Two sealed cylindrical cameras, both 25 mm in diameter, one for daylight (40 mm long, 55 g) and one thermal (52 mm, 70 g), need a housing that also closes the tub below them. From the middle of the tub's front edge, at lid level, the tub measures 64 x 171 mm; 2.9 mm tapping screws enter it at (-27, 5), (7, 5), (27, 20.5), (27, 166) and (-7, 166) mm, a 3.5 mm one at (-26.5, 25) mm, and two M5 thumb screws pass through at (21, 12) and (-21, 164.5). Both cameras look level and forward over a robot's nose, which stands 34.5 mm above lid level as far as 248 mm ahead; their leads drop into the tub, it rains, and 200 are needed a year.

A hollow head with two lens barrels and a flat lid would need slides in a mould. At 200 a year I print it in PA12 as one piece, which leaves no joint between head and lid.

- **Lid.** It is 2.5 mm thick and matches the tub's outline. Raised pads carry the thumb screws.
- **Head.** A wedge 59 mm wide with 2.4 mm walls rises about 101 mm. Its back slopes down towards the lid, and it is open below for the leads.
- **Cameras.** They sit one above the other on the centre line, the day camera 73.5 mm above lid level and the thermal one 41.5. The day camera's axis passes 39 mm above the nose. The thermal one's passes only 7 mm above it, so that camera, 120 mm above the ground, sees none of it nearer than about 5 m.
- **Barrels.** They are 33 mm across, with 25.4 mm bores 20 and 24 mm deep. The 0.2 mm gap round each camera takes adhesive, which holds and seals it.

The model, in OpenSCAD:

```openscad
// Camera hood. The middle of the tub's front edge, at lid level, lies at (0, 42, 78.5); y runs back and z up.

$fn = 96;
eps = 0.01;

// clearance holes
CLEAR_3 = 3.4;
CLEAR_3_5 = 3.9;
CLEAR_5 = 5.5;

MODULE_W = 64;
MODULE_FRONT = 42;
MODULE_REAR = 213;
MODULE_TOP = 78.5;
LID_T = 2.5;
LID_TOP = MODULE_TOP + LID_T;
THUMB_SCREWS = [[21, 54], [-21, 206.5]];
THUMB_SEAT = LID_TOP + 2;
LID_SCREWS = [
    [-27, MODULE_FRONT + 5], [7, MODULE_FRONT + 5],
    [27, MODULE_REAR - 5], [-7, MODULE_REAR - 5],
    [27, 62.5]
];
FOOT_SCREW = [-26.5, 67];
HOOD_W = 59;
HOOD = [[88, LID_TOP], [101, 177], [138, 180], [196, 101], [196, LID_TOP]];
HOOD_WALL = 2.4;
HOOD_FILLET = 2.5;
// [y, z] of the barrels' mouths; both look level, over the robot's nose
DAY_LENS = [85, 152];
THERMAL_LENS = [76, 120];
LENS_BARREL_D = 33;
LENS_D = 25;
DAY_BARREL_L = 20;
THERMAL_BARREL_L = 24;

function unit(v) = v / norm(v);

// The arc that rounds corner p between a and b, for outlines that run clockwise.
function arc(a, p, b, r, steps = 24) =
    let (
        u = unit(a - p),
        v = unit(b - p),
        half = acos(u * v) / 2,
        centre = p + unit(u + v) * r / sin(half),
        s = p + u * r / tan(half) - centre
    )
    [for (i = [0:steps])
        let (t = (180 - 2 * half) * i / steps)
        centre + [s[0] * cos(t) + s[1] * sin(t), s[1] * cos(t) - s[0] * sin(t)]];

module module_face() {
    translate([0, (MODULE_FRONT + MODULE_REAR) / 2])
        offset(r = 4) offset(delta = -4)
            square([MODULE_W, MODULE_REAR - MODULE_FRONT], center = true);
}

module screw_holes(places, d) {
    for (p = places)
        translate([p[0], p[1], MODULE_TOP - eps])
            cylinder(d = d, h = THUMB_SEAT - MODULE_TOP + 2 * eps);
}

module module_lid() {
    difference() {
        union() {
            translate([0, 0, MODULE_TOP]) linear_extrude(LID_T) module_face();
            for (p = THUMB_SCREWS)
                translate([p[0], p[1], MODULE_TOP])
                    cylinder(d = 9.5, h = THUMB_SEAT - MODULE_TOP);
        }
        screw_holes(LID_SCREWS, CLEAR_3);
        screw_holes([FOOT_SCREW], CLEAR_3_5);
        screw_holes(THUMB_SCREWS, CLEAR_5);
    }
}

// The hood seen from the side, as (y, z).
module hood_side() {
    front = HOOD[0] - [2, 15];
    rear = HOOD[4] - [0, 15];
    polygon(concat(
        [front],
        arc(front, HOOD[1], HOOD[2], 3.5),
        arc(HOOD[1], HOOD[2], HOOD[3], 8),
        arc(HOOD[2], HOOD[3], rear, 8),
        [rear]
    ));
}

// The camera head: a wedge with a flat top and round edges.
module hood_body() {
    steps = 20;
    intersection() {
        rotate([90, 0, 90])
            hull()
                for (i = [0:steps]) {
                    a = 90 * i / steps;
                    linear_extrude(HOOD_W - 2 * HOOD_FILLET * (1 - sin(a)), center = true)
                        offset(delta = -HOOD_FILLET * (1 - cos(a)))
                            hood_side();
                }
        translate([-HOOD_W, 0, MODULE_TOP])
            cube([2 * HOOD_W, 250, 150]);
    }
}

// The room in the hood, open through the lid.
module hood_room() {
    rotate([90, 0, 90])
        linear_extrude(HOOD_W - 2 * HOOD_WALL, center = true)
            offset(delta = -HOOD_WALL)
                hood_side();
}

// Moves to a barrel's mouth, z looking out.
module at_lens(lens) {
    translate([0, lens[0], lens[1]]) rotate([90, 0, 0]) children();
}

module lens_barrel(length) {
    r = LENS_BARREL_D / 2;
    rotate_extrude()
        polygon(concat(
            [[0, -length], [0, 0]],
            arc([0, 0], [r, 0], [r, -length], 1.2),
            [[r, -length]]
        ));
}

module lens_bore(length) {
    translate([0, 0, -length - 8])
        cylinder(d = LENS_D + 0.4, h = length + 8 + eps);
}

difference() {
    union() {
        difference() {
            union() {
                module_lid();
                hood_body();
            }
            hood_room();
        }
        at_lens(DAY_LENS) lens_barrel(DAY_BARREL_L);
        at_lens(THERMAL_LENS) lens_barrel(THERMAL_BARREL_L);
    }
    at_lens(DAY_LENS) lens_bore(DAY_BARREL_L);
    at_lens(THERMAL_LENS) lens_bore(THERMAL_BARREL_L);
}
```
